This is the outer half of a toy robot's right upper arm; a second half closes it from the body side, where any screw heads must be.

Take the shoulder's fore-and-aft axis as datum. The arm turns there on a 7 mm post, in a housing slot 23.6 mm long, through 90° from hanging to straight out. Two housing edges, each 9.5 mm from the axis, stop it. A friction ring round the post presses on the arm's rear end there. The elbow axis runs across the arm 33 mm below. A forearm lug turns on it through 90°, from straight to bent forward. The lug is 14 mm wide fore and aft, reaches 3.65 mm to this half's side of the seam, and has a 7.25 mm bore. A friction ring in the lug presses on this half. A child may force either joint with 0.6 N m.

Both joints are formed by the shells themselves, so the arm needs no separate pins. The material is ABS, injection moulded, with 1.7 mm walls.

At the shoulder this half is half a drum, 14.4 mm in radius and 23 mm long, with a 7.35 mm bore for the post. Below it a block 9.5 mm deep from the seam meets the housing's edge above the axis when the arm is straight out; the other half meets the edge on the body side when it hangs.

At the elbow a 7 mm stub is the pivot, and a solid cheek 3.6 mm thick takes the friction ring. The fork's roof stops the lug when bent and its rear web when straight, both just over 7 mm from the axis. At the roof 0.6 N m over 8.6 mm is 70 N. Only the cheek is solid; the roof is a wall of about 1.6 mm with the hollow above it. The lug presses at its front edge, under the arm's 1.7 mm front wall: even on this half alone, 70 N over 1.7 x 3.65 mm is 11 MPa, and ABS bears about 40.

Two screw bosses, 15 and 33 mm below the shoulder, have 1.85 mm pilot holes and 1.2 mm spigots that locate the other half. The lower one is the elbow's stub, so its screw also clamps the fork.

The part in CadQuery (millimetres):

```python
"""Right upper arm boss half."""

import math
import cadquery as cq

WALL = 1.7
DRAFT, PIN_DRAFT, SHUT_DRAFT = 0.8, 0.6, 3  # degrees; the last on the edges of deep openings, where the mould's halves shut on each other
CORNER_R = WALL / 2
PLAY = 0.25
LEAD = 0.3
PILOT_D = 1.85
BOSS_D, SPIGOT, WELL_OD = 4.2, 1.2, 7
UPPER_ARM_L = 33
DRUM_R, DRUM_W, DRUM_GROOVES = 14.4, 11.5, (4.5, 7.5)
ARM_BLOCK, ARM_SHANK, ARM_SCREW = (9.5, 10.5, -22), (7.5, 8.6), (0, -15)  # half sizes across and fore and aft; the block's lower end
LUG_W, LUG_R = 3.9, 7  # half the elbow's fork, and the lug that turns in it
ELBOW = (0, -UPPER_ARM_L)


def drum(less=0.0):
    r, w = DRUM_R - less, DRUM_W - less
    grooves = [] if less else [spot for y in DRUM_GROOVES for spot in ((r, y - 0.6), (r - 0.5, y - 0.3), (r - 0.5, y + 0.3), (r, y + 0.6))]
    half = [*grooves, (r, w - 2.2), (r - 2, w + 0.5), (0, w + 0.5)]
    profile = [(-radius, -y) for radius, y in half[::-1]] + [(-radius, y) for radius, y in half]
    wedge = cq.Workplane("YZ").rect(2 * w, 40).extrude(30, taper=PIN_DRAFT)
    return cq.Workplane("XY").polyline(profile).close().revolve(360, (0, 0), (0, 1)).intersect(wedge)


def rounded_block(fore, low, high, depth, radius):
    """A block with rounded corners that narrows away from the parting plane."""
    return (
        cq.Workplane("YZ")
        .center(0, (low + high) / 2)
        .sketch()
        .rect(2 * fore, high - low)
        .vertices()
        .fillet(radius)
        .finalize()
        .extrude(depth, taper=DRAFT)
    )


def upper_arm_body():
    across, fore, end = ARM_BLOCK
    block = rounded_block(fore, end, -5, across, 2.5)
    low, heel, toe = ELBOW[1] - ARM_SHANK[1], 3.5, ARM_SHANK[1] - 0.2  # the heel carries the elbow's stop
    shank = (
        cq.Workplane("YZ")
        .center(0, (low - 15) / 2)
        .sketch()
        .rect(2 * ARM_SHANK[1], -15 - low)
        .vertices("<X and <Y")
        .fillet(toe)
        .reset()
        .vertices(">X and <Y")
        .fillet(heel)
        .reset()
        .finalize()
        .extrude(ARM_SHANK[0], taper=DRAFT)
    )
    return drum().union(block).union(shank)


def upper_arm_room():
    """The inside of a half, with its corners rounded."""
    across, fore, end = ARM_BLOCK
    corner = CORNER_R + 0.3
    hub = drum(WALL).edges("not <X").fillet(CORNER_R)
    block = rounded_block(fore - WALL, end + WALL, -5 - WALL, across - WALL, corner)
    shank = rounded_block(ARM_SHANK[1] - WALL, ELBOW[1] + LUG_R + WALL, -15 - WALL, ARM_SHANK[0] - WALL, corner)  # it ends over the fork's roof
    block = block.faces(">X").edges().fillet(CORNER_R)
    shank = shank.faces(">X").edges().fillet(CORNER_R)
    return hub.union(block).union(shank)


def fork_opening():
    """The fork: its roof stops the forearm when bent, its rear web when straight."""
    grow = (LUG_W + 1) * math.tan(math.radians(SHUT_DRAFT)) - 0.05
    edge = LUG_R + 0.1 + grow
    return (
        cq.Workplane("YZ", origin=(-1, 0, 0))
        .center((edge - 12) / 2, ELBOW[1] + (edge - 12) / 2)
        .sketch()
        .rect(edge + 12, edge + 12)
        .vertices(">X and >Y")
        .fillet(3 + grow)
        .reset()
        .finalize()
        .extrude(LUG_W + 1, taper=SHUT_DRAFT)
    )


def pilot(at, deep, lead=0.15):
    """A screw's pilot hole, from the end of the spigot, with a flared mouth."""
    r, end = PILOT_D / 2, deep - 1.2
    tip = r - (end + SPIGOT) * math.tan(math.radians(PIN_DRAFT))
    return (
        cq.Workplane("XY", origin=(0, *at))
        .polyline([(-SPIGOT, 0), (-SPIGOT, r + lead), (lead - SPIGOT, r), (end, tip), (end, 0)])
        .close()
        .revolve(360, (0, 0), (1, 0))
    )


def make_upper_arm_boss_half():
    # a boss that hangs from the wall down to the parting plane
    column = cq.Workplane("YZ").center(*ARM_SCREW).circle(BOSS_D / 2).extrude(ARM_BLOCK[0], taper=-PIN_DRAFT)
    axle = cq.Workplane("XZ").circle((WELL_OD + PLAY + 0.1) / 2).extrude(DRUM_W + 1, both=True)
    pivot_r = WELL_OD / 2 - (LUG_W + 1) * math.tan(math.radians(0.5))
    pivot = cq.Workplane("YZ").center(*ELBOW).circle(pivot_r).extrude(LUG_W + 1, taper=-0.5)

    arm = upper_arm_body().cut(upper_arm_room().cut(column)).cut(fork_opening()).cut(axle).union(pivot)
    for at, deep in ((ARM_SCREW, ARM_BLOCK[0]), (ELBOW, ARM_SHANK[0])):
        # the end of a screw boss, which pilots the other half
        spigot = cq.Workplane("YZ").center(*at).circle(BOSS_D / 2).extrude(-SPIGOT).faces("<X").edges().chamfer(LEAD)
        arm = arm.union(spigot).cut(pilot(at, deep))
    return arm


part = make_upper_arm_boss_half()

result = part.mirror("YZ")
```
